With this part the user's thumb changes gear on a magnetic drill, from outside the gearbox.
- It moves 16 mm up and down a flat track in the casing, 12.5 mm wide and 67 mm long.
- Inside, a shift shaft of 7.95 mm runs parallel to the track, its axis 11.8 mm behind the track's face. It has an M4 cross thread, and must neither turn nor lag.
- The casing between them has a slot 7.4 mm wide and 23 mm long, whose ends stop the travel.
- Three cone dimples, 3 mm across and 8 mm apart, lie in the track. The lowest is 24 mm above the cross thread with the shaft down. The track's lower end is then 21.5 mm below that thread.
- A 4 mm ball and a spring, 3.8 mm across and 6 mm long as fitted, hold the chosen position.
- Gloves, grease and cutting fluid.
- 3,000 a year.

Acetal slides along the casing's machined track and slot without grease and resists cutting fluid, and one moulding can combine all the jobs. The outside is a plate 49 × 11.5 × 2.5 mm with six low ribs for the thumb. The saddle holds it 0.2 mm clear of the track.

A 7 mm stem goes through the casing's slot. Its end is hollowed to a saddle that reaches 1.2 mm down over the shift shaft. An M4 screw runs through the stem into the shaft and keeps it from turning; its head is sunk in a round collar. The 7 mm stem in the 23 mm slot gives exactly 16 mm of travel.

A pocket 4.3 mm wide, 24 mm above the stem, holds spring and ball, so the ball meets a dimple in both gears and in neutral. A small dome gives the spring its depth without thickening the plate. Stem, pockets and saddle all open along one direction, so the mould needs no side cores.

CAD program (CadQuery, mm):

```python
"""Gear slider, from the stem's axis at the plate's back, 0.2 mm off the track: +Y is up, +Z outward.

SHIFT_AT, TRACK_Y and SLIDER_Y are places in the gearbox, measured from the motor's axis.
"""

from math import radians, tan
import cadquery as cq

SHIFT_AT = (-20, 31.2)
SHIFT_D = 8
TRACK_Y = 43
SLIDER_Y = TRACK_Y + 0.2
SLIDER_W = 11.5
STEM_D = 7
DETENT_UP = 24
BALL_D = 4
SPRING_L = 6
SPRING_UP = 2.56


def post(y, d, z0, z1, draft):
    """Round boss or hole, d across at z0, that narrows toward z1 by the draft."""
    h = abs(z1 - z0)
    cone = cq.Solid.makeCone(
        d / 2, d / 2 - h * tan(radians(draft)), h, cq.Vector(0, y, z0), cq.Vector(0, 0, z1 - z0)
    )
    return cq.Workplane(obj=cone)


reach, shaft = SLIDER_Y - SHIFT_AT[1], SHIFT_D - 0.05
stem = reach - shaft / 2 + 1.2

ribs = (
    cq.Workplane("XY", origin=(0, 0, 2.5))
    .pushPoints([(0, y) for y in (-15, -11.5, -8, 9, 12.5, 16)])
    .slot2D(8, 1.4)
    .extrude(1, taper=5)
)
# a saddle on the shift shaft keeps the slider from turning about its screw
saddle = cq.Workplane("XZ", origin=(0, 0, -reach)).circle(shaft / 2).extrude(STEM_D, both=True)

result = (
    cq.Workplane("XY")
    .center(0, 4)
    .slot2D(49, SLIDER_W, 90)
    .extrude(2.5, taper=2)
    .union(ribs)
    .union(post(0, 11.2, 2.5, 7, 2))
    .union(post(DETENT_UP, 7.6, 2.5, SPRING_UP + SPRING_L + 1.6, 2))
    .union(post(0, STEM_D, 0, -stem, 0.5))
    .cut(saddle)
    .cut(post(0, 8.5, 7, 2.5, 2))
    .cut(post(0, 4.5, -stem, 2.5, 0.5))
    .cut(post(DETENT_UP, BALL_D + 0.3, 0, SPRING_UP + SPRING_L, 0.5))
)
```
